Every laboratory plate in a run of 1,000,000 a year needs its own barcode, at least 45 × 5.5 mm, on one long polystyrene wall. Measured from the plate's base and mid-length, the free flat area runs from 2.7 to 10.9 mm up and from 0 to 60 mm along. Gripper fingers press there with up to 26 N, a loose lid slides down over the upper part and allows 0.3 mm of projection, and the code must stay readable from 4 to 37 °C after a wipe with dilute ethanol.

The code differs on every plate, so it is printed on a separate piece by thermal transfer and not moulded in. White polyester stock with its own adhesive gives a dark code good contrast and stands water and dilute ethanol, where paper would soak.

I make it 51 × 6.5 mm. That leaves 3 mm of blank margin at each end of a 45 mm code and 0.5 mm above and below it. In the 8.2 mm high flat area there is still 1.7 mm of height to spare for placing it.

At 0.1 mm thick it stays well inside the 0.3 mm that the lid allows, and a gripper finger hardly notices the step. The corners have a 1.5 mm radius, since a sharp corner is the first place that a finger, a lid or a wipe would lift. It is die cut from the roll.

CAD program (OpenSCAD, mm):

```openscad
// Label, lying flat on its adhesive face. The origin is the middle of that face,
// not the plate's base and mid-length.

$fn = 96;

label_l = 51;
label_w = 6.5;
label_r = 1.5;
label_t = 0.1;

linear_extrude(label_t)
    offset(r = label_r)
        square([label_l - 2 * label_r, label_w - 2 * label_r], center = true);
```
